- Plunger rod of a syringe, driven forward by a pawl, 1.8 mm for each millilitre.
- Datum: its shoulder against the piston plate; z rearward. The plate is 1.5 mm thick with a 6.5 mm bore.
- Slides in two 8 mm bores about 20 mm apart; the pawl works between them, some 7 mm behind the front one.
- The pawl first meets a tooth at z 38.5 with the barrel full and, 51 ml later, at z 130.3 with it empty. There it must still find a tooth, so that the lever blocks.
- A 3 mm pull rod runs through the middle to a knob that bears on the rear end. When empty, the rear guide ends at z 162.
- Pawl: 280 N forward and up to 240 N sideways.
- The rod may turn in use. Wet, steamed at 134 °C.
- 4,000 each year.

Since the rod may turn, its teeth are rings: the pawl finds them at any angle, and a lathe cuts them all. There are 53, from z 36.7 at 1.8 mm pitch: 51 for the contents and a spare at each end. The rear spare blocks the lever when the barrel is empty.

Each tooth is 0.8 mm deep, with a square flank to push on, a slope for the pawl to click back over and a 0.4 mm land. The roots have a 0.2 mm radius against cracking.

The rod is 7.9 mm across with a 3.5 mm bore for the pull rod. At a tooth root 6.3 mm is left, and the sideways push bends it to about 50 MPa between the guides. Stainless 420, hardened and ground, resists wear from the pawl.

A 6.3 mm spigot, 0.1 mm shorter than the plate is thick, centres the plate. At 173 mm long, the rod keeps the knob 11 mm clear of the guide.

CAD program (CadQuery, mm):

```python
"""Toothed rod."""

import cadquery as cq

ML = 1.8  # piston travel for one millilitre, and the tooth pitch
CAPACITY = 50
FILL = CAPACITY + 1  # at the back stop, on a whole tooth; a squeeze of 1 ml drives out the air and leaves the capacity
PLATE_T = 1.5
PLATE_BORE = 6.5
ROD_D = 7.9
ROD_BORE = 3.5
ROD_L = 173
TEETH, FIRST_TOOTH = FILL + 2, 36.7  # ring teeth, one a millilitre and a spare at each end; the rear one blocks the lever when the barrel is empty
TOOTH_DEPTH, TOOTH_LAND, TOOTH_ROOT, ROOT_R = 0.8, 0.4, 0.4, 0.2
SPIGOT_R, SPIGOT_END, SPIGOT_FILLET = PLATE_BORE / 2 - 0.1, 0.1 - PLATE_T, 0.3


def toothed(profile, z):
    """The profile, carried on up the rod through the tooth gap that starts at z."""
    root = ROD_D / 2 - TOOTH_DEPTH
    return (
        profile.lineTo(ROD_D / 2, z)
        .lineTo(root + ROOT_R, z)
        .tangentArcPoint((root, z + ROOT_R), relative=False)
        .lineTo(root, z + TOOTH_ROOT)
        .lineTo(ROD_D / 2, z + ML - TOOTH_LAND)
    )


profile = (
    cq.Workplane("XZ")
    .moveTo(ROD_BORE / 2, SPIGOT_END)
    .lineTo(SPIGOT_R - SPIGOT_FILLET, SPIGOT_END)
    .tangentArcPoint((SPIGOT_R, SPIGOT_END + SPIGOT_FILLET), relative=False)
    .lineTo(SPIGOT_R, 0)
    .lineTo(ROD_D / 2, 0)
)
for k in range(TEETH):
    profile = toothed(profile, FIRST_TOOTH + k * ML)

result = (
    profile.lineTo(ROD_D / 2, ROD_L - 0.3)
    .lineTo(ROD_D / 2 - 0.3, ROD_L)
    .lineTo(ROD_BORE / 2, ROD_L)
    .close()
    .revolve(360, (0, 0, 0), (0, 1, 0))
)
```
